- Job: a ring between a gripper's metal body and its snap-on cap. It shuts two sensor slots in the body and holds the cap.
- Datum: centre of the body's shoulder, Z up. The outline to follow is 33.4 x 19 mm, with narrow sides crowned to R50.
- Four metal posts stand on the shoulder, X ±6 to ±14.5, Y ±4.15 to ±8.
- A link 16 mm wide in X moves up and down in the middle.
- The slots to shut reach from X ±11.9 outward, 6.6 mm wide.
- The cap's rim rests at Z 3.8. It has a 4.9 mm jaw slot in each narrow side, to be closed at its foot. Its four hooks, at X ±3.5, have barbs reaching Y ±8.6 at Z 1.9.
- Turning bushes, 5.4 mm across, lie between the posts at X ±11, Z 13; each has one collar, 6.8 mm across, reaching 2.5 mm from the middle in Y. They must never be braked.
- Cap pulled off by hand; 5 to 60 °C, damp air; no screws.
- 4,000 a year.

With no screws allowed, something already there must hold the ring down. The bushes can: four props, 3 x 1.3 mm, rise along the posts' inner faces and end at 10.05 mm, 0.25 mm below them. That gap leaves room for damp, warm polyamide to grow; the ring floats by as much. With the jaws pointing down, ring and cap therefore hang on the bushes. Together they weigh about 4 g, or 0.04 N; at a friction of 0.3 and a radius of 2.7 mm the drag is 0.03 N mm, against some 500 N mm that turn each jaw at 6 bar, so it doesn't brake them.

PA6 is tough enough for the snap, and moulding makes frame, floors and props in one shot. Floors 1.5 mm thick cover the sensor slots. A tab on each narrow side rises 2.8 mm into the cap's jaw slot.

The long walls are about 1.4 mm thick, 0.7 mm at the barbs' recesses, and spring outward as the barbs pass. The barbs catch under ledges 2.2 mm above the shoulder. The recesses below these ledges are open to the underside, so the mould needs no slides. Walls have 0.6° of draft.

The model, in OpenSCAD:

```openscad
// Band.

$fn = 96;

WIDTH = 33.4;
THICK = 19;
CROWN_R = 50;  // of the narrow sides
EDGE_R = 0.7;
DRAFT = 0.6;  // on moulded walls
EDGE_BREAK = 0.2;
ROOT_FILLET = 0.3;  // inside the mouldings
SHOULDER_Z = 46;
POST_X1 = 14.5;
POST_Y0 = 4.15;
POST_Y1 = 8;
POST_R = 0.8;
BUSH_END_D = 5.4;
PIVOT_X = 11;
PIVOT_Z = 59;
LINK_W = 16;
BAND_H = 3.8;
TAB_H = 2.8;
BAND_PLAY = 0.1;
BAND_FLOOR = 1.5;
LEDGE_Z = 2.2;  // the cap's hooks catch under it
LEDGE_L = 10;
PROP_W = 3;  // four props reach up to the pivot bushes, which hold the band down
PROP_T = 1.3;
PROP_PLAY = 0.25;  // with the band on the shoulder, the bushes turn clear of the props, also when the polyamide is damp and warm
CAP_WALL = 1.2;
JAW_SLOT_W = 4.9;
BARB_H = 0.6;
SIDES = [1, -1];
eps = 0.01;

PROP_H = PIVOT_Z - BUSH_END_D / 2 - PROP_PLAY - SHOULDER_Z;

floor_x = LINK_W / 2 + 2 * BAND_PLAY;
floor_y = POST_Y0 - BAND_PLAY;
wall_x = POST_X1 + BAND_PLAY;
full_h = BAND_H + TAB_H;

// Flat wide faces, crowned narrow sides, rounded edges.
module outline(inset = 0) {
    r = EDGE_R - inset;
    offset(r = r) offset(delta = -r)
        intersection() {
            square([2 * WIDTH, THICK - 2 * inset], center = true);
            translate([WIDTH / 2 - CROWN_R, 0]) circle(CROWN_R - inset, $fn = 720);
            translate([CROWN_R - WIDTH / 2, 0]) circle(CROWN_R - inset, $fn = 720);
        }
}

// Opening round the posts
module opening(grow = 0) {
    offset(r = POST_R + grow)
        square([2 * (wall_x - POST_R), 2 * (POST_Y1 + BAND_PLAY - POST_R)], center = true);
}

// Drafted on both sides, standing on the x axis
module trapezoid(w, h) {
    t = h * tan(DRAFT);
    polygon([[-w / 2, 0], [w / 2, 0], [w / 2 - t, h], [-w / 2 + t, h]]);
}

module barb_recess() {
    x = LEDGE_L / 2 - EDGE_BREAK;
    y = POST_Y1 + BARB_H + 2 * BAND_PLAY - EDGE_BREAK;
    hull()
        for (i = SIDES, j = SIDES)
            translate([i * x, j * y, 0]) {
                translate([0, 0, -eps]) cylinder(r = EDGE_BREAK, h = LEDGE_Z - EDGE_BREAK + eps);
                translate([0, 0, LEDGE_Z - EDGE_BREAK]) sphere(EDGE_BREAK);
            }
}

// Frame round the posts, with a tab into each jaw slot of the cap
module frame() {
    difference() {
        hull() {
            linear_extrude(eps) outline();
            translate([0, 0, full_h - eps]) linear_extrude(eps) outline(full_h * tan(DRAFT));
        }
        rotate([90, 0, 90])
            linear_extrude(2 * WIDTH, center = true)
                translate([0, BAND_H])
                    difference() {
                        translate([-THICK, 0]) square([2 * THICK, TAB_H + eps]);
                        trapezoid(JAW_SLOT_W - 2 * BAND_PLAY, TAB_H + 2 * eps);
                    }
        hull() {
            translate([0, 0, -eps]) linear_extrude(eps) opening();
            translate([0, 0, full_h]) linear_extrude(eps) opening(full_h * tan(DRAFT));
        }
    }
}

// Strip of half width w that widens with a fillet where it meets the wall
module flare(w) {
    x = wall_x - ROOT_FILLET;
    y = w + ROOT_FILLET;
    difference() {
        translate([x, -y]) square([ROOT_FILLET + CAP_WALL / 2, 2 * y]);
        for (side = SIDES)
            translate([x, side * y]) circle(ROOT_FILLET);
    }
}

// Floor under a jaw: it shuts the sensor slot
module jaw_floor() {
    linear_extrude(BAND_FLOOR)
        hull() {
            for (side = SIDES)
                translate([floor_x + EDGE_BREAK, side * (floor_y - EDGE_BREAK)]) circle(EDGE_BREAK);
            translate([wall_x, -floor_y]) square([CAP_WALL / 2, 2 * floor_y]);
        }
    // Root fillets, leaning with the drafted wall
    multmatrix([[1, 0, tan(DRAFT), 0], [0, 1, 0, 0], [0, 0, 1, 0], [0, 0, 0, 1]])
        intersection() {
            linear_extrude(BAND_H) flare(floor_y);
            rotate([90, 0, 0]) linear_extrude(THICK, center = true) flare(BAND_FLOOR);
        }
}

// Prop, against the post's inner face, with a fillet at its inner root
module prop() {
    intersection() {
        rotate([90, 0, 90])
            linear_extrude(WIDTH / 2)
                offset(r = -ROOT_FILLET) offset(delta = ROOT_FILLET) {
                    translate([0, BAND_FLOOR / 2]) square([floor_y, BAND_FLOOR / 2]);
                    translate([floor_y - PROP_T / 2, BAND_FLOOR]) trapezoid(PROP_T, PROP_H - BAND_FLOOR);
                }
        translate([PIVOT_X, 0, 0])
            rotate([90, 0, 0])
                linear_extrude(THICK, center = true) {
                    translate([-PROP_W / 2, 0]) square([PROP_W, BAND_FLOOR]);
                    translate([0, BAND_FLOOR]) trapezoid(PROP_W, PROP_H);
                }
    }
}

difference() {
    union() {
        frame();
        for (i = [0, 1])
            mirror([i, 0, 0]) {
                jaw_floor();
                for (j = [0, 1])
                    mirror([0, j, 0]) prop();
            }
    }
    // Recesses for the barbs of the cap's hooks
    barb_recess();
}
```
